A robot vacuum's right-hand blower has to breathe out through a slotted grille in the robot's side. This part leads the air from one to the other and keeps it off the electronics.

Datum: the robot's vertical axis at floor level; z up, y towards the tail but turned 13.8° from the robot's length, so that the grille's middle is at y 0 on the −x side.

- Blower outlet: 18 wide × 16 high outside, 15 × 13 inside, centred at (−147.8, 23.6, 42). It blows towards −y, turned 6° outward.
- Grille: its back lies at radius 168.5 at z 21 and leans in by 1°. Its slots fill about 72 × 28 mm round z 45.
- A foam pad, 77 × 31 × 4, stands across the stream with its inner face at x −158.6, centred at y 1.5, z 45. It must not be sucked or blown out of place.
- Pressure up to 2,000 Pa, warm air with fine dust.
- 200,000 a year.

The air arrives along the grille and has to turn through a right angle. I make a hood, open towards the grille, with the port in its tail-side wall. Its back wall slants outward towards the nose: the hood is about 27 mm deep at the port and 11 mm at the far end, because air leaves through the grille all the way along.

The pressure is small, 2 kPa on about 80 × 35 mm, or 5.6 N, so 1.5 mm walls in injection-moulded ABS are enough. The inside widens towards the open face, so one core can leave that way.

The port is 14.4 × 13 mm, to match the outlet's bore. Two lips, above and below it, lap 3 mm over the outlet and give the adhesive a seat. They stand 16.3 mm apart, which leaves 0.15 mm at each: 16 mm, just the outlet's height, would leave no room for adhesive or moulding tolerance. Four ribs, two on the floor and two under the roof, end at x −158.6 and carry the foam's inner face; adhesive keeps it from being blown outward. The rim follows the grille's curve and lean, 1 mm behind it (radius 167.5 at z 21). A gap of 0.1 mm would be too little, because the blower, the chassis and the top shell all lie between the two and can add up to some tenths: the rim might jam on the grille, or leak dusty air towards the electronics. The 1 mm gap needs a seal, so I ask the grille's designer for a soft foam strip, 4 mm wide and 2 mm thick, on the grille's border, all round the slots. The rim squeezes it to 1 mm, and if the gap grows to 1.5 mm, the strip is still squeezed by 0.5 mm. The grille comes down past the rim with the top shell, which would drag bare foam off, so the strip must be wrapped in thin, slippery polyester film.

The part in CadQuery (millimetres):

```python
"""Right exhaust duct."""

import math
import cadquery as cq

THIN = 1.5
DRAFT = 0.6  # on walls
BODY_R, SKIN_WALL, SKIN_DRAFT = 172, 2.2, 1
RIM_Z = 22
TOP_Z = 78
VENT_Y = 41
TURBINE_AT = (108, 76)
TURBINE_R = 30
TURBINE_Z = (34, 50)
TURBINE_OUTLET = 20
NOZZLE_X, NOZZLE_Y = (13, TURBINE_R + 1), -27


def grown(points, by):
    """An anticlockwise polygon with each side moved outward."""
    out = []
    for a, b, c in zip([points[-1], *points], points, [*points[1:], points[0]]):
        m, n = (cq.Vector(q[1] - p[1], p[0] - q[0], 0).normalized() for p, q in ((a, b), (b, c)))
        out.append((cq.Vector(b[0], b[1], 0) + (m + n) * (by / (1 + m.dot(n)))).toTuple()[:2])
    return out


def spread(length):
    """What a drafted rib, pad or pocket gains in width over that length."""
    return 2 * length * math.tan(math.radians(DRAFT))


VENT_CHORD = math.degrees(math.asin(VENT_Y / BODY_R))  # how far the grille's middle is turned from the robot's crosswise axis; here it is turned back to y 0
EXHAUST, EXHAUST_Z = ((152, -38.5), (170, -38.8), (170, 42.3), (157.1, 42), (157.1, 24.5), (138.4, 22.5), (141, 0), (149, -16)), (27.7, 62.3)
EXHAUST_R = BODY_R - SKIN_WALL - 2.3  # the rim, 1 mm behind the grille, whose foam strip closes the gap
LIP_GAP = 0.15  # for adhesive, between each lip and the blower's outlet
FOAM_X = EXHAUST[3][0] + THIN


def exhaust_body(inset):
    height = EXHAUST_Z[1] - EXHAUST_Z[0] - 2 * inset
    wedge = (
        cq.Workplane(cq.Plane((171, 0, sum(EXHAUST_Z) / 2), (0, 1, 0), (-1, 0, 0)))
        .rect(120, height)
        .extrude(171 - 130, taper=DRAFT)
    )
    return cq.Workplane("XY").polyline(grown(EXHAUST, -inset)).close().extrude(TOP_Z).intersect(wedge)


# the left blower's outlet, as its duct has it
NOZZLE = (
    cq.Location((0, 0, 0), (0, 0, 1), -VENT_CHORD)
    * cq.Location((TURBINE_AT[0], TURBINE_AT[1], 0))
    * cq.Location((0, 0, 0), (0, 0, 1), TURBINE_OUTLET)
    * cq.Location((sum(NOZZLE_X) / 2, NOZZLE_Y, 0))
)


def exhaust_port():
    x, y, _ = NOZZLE.toTuple()[0]
    length = 2.8 + 1.5
    width = NOZZLE_X[1] - NOZZLE_X[0] - 2 * THIN - 0.6
    height = TURBINE_Z[1] - TURBINE_Z[0] - 2 * THIN
    return (
        cq.Workplane("XZ", origin=(x, y + 1.5, sum(TURBINE_Z) / 2))
        .rect(width + spread(length), height + spread(length))
        .extrude(length, taper=DRAFT)
    )


skin_z = RIM_Z - 1
skin_top_r = EXHAUST_R - (TOP_Z - skin_z) * math.tan(math.radians(SKIN_DRAFT))
skin = (
    cq.Workplane("YZ")
    .polyline([(0, skin_z), (EXHAUST_R, skin_z), (skin_top_r, TOP_Z), (0, TOP_Z)])
    .close()
    .revolve(360, (0, 0, 0), (0, 1, 0))
)

duct = exhaust_body(0).intersect(skin)
for z, way in zip(TURBINE_Z, (-1, 1)):
    lip = (
        cq.Workplane(cq.Plane(NOZZLE))
        .workplane(offset=z + way * LIP_GAP)
        .center(0.5, 1)
        .rect(NOZZLE_X[1] - NOZZLE_X[0] + 1, 4)
        .extrude(way * THIN)
    )
    duct = duct.union(lip)
duct = duct.cut(exhaust_body(THIN)).cut(exhaust_port())

# Ribs that the foam lies on
rib_length = FOAM_X - 135
ribs = (
    cq.Workplane("YZ", origin=(135, 0, 0))
    .pushPoints([(v, z) for v in (-30, -4) for z in EXHAUST_Z])
    .rect(1.2 + spread(rib_length), 12 + spread(rib_length))
    .extrude(rib_length, taper=DRAFT)
    .intersect(exhaust_body(0.7))
)
duct = duct.union(ribs)

result = duct.mirror("YZ")
```
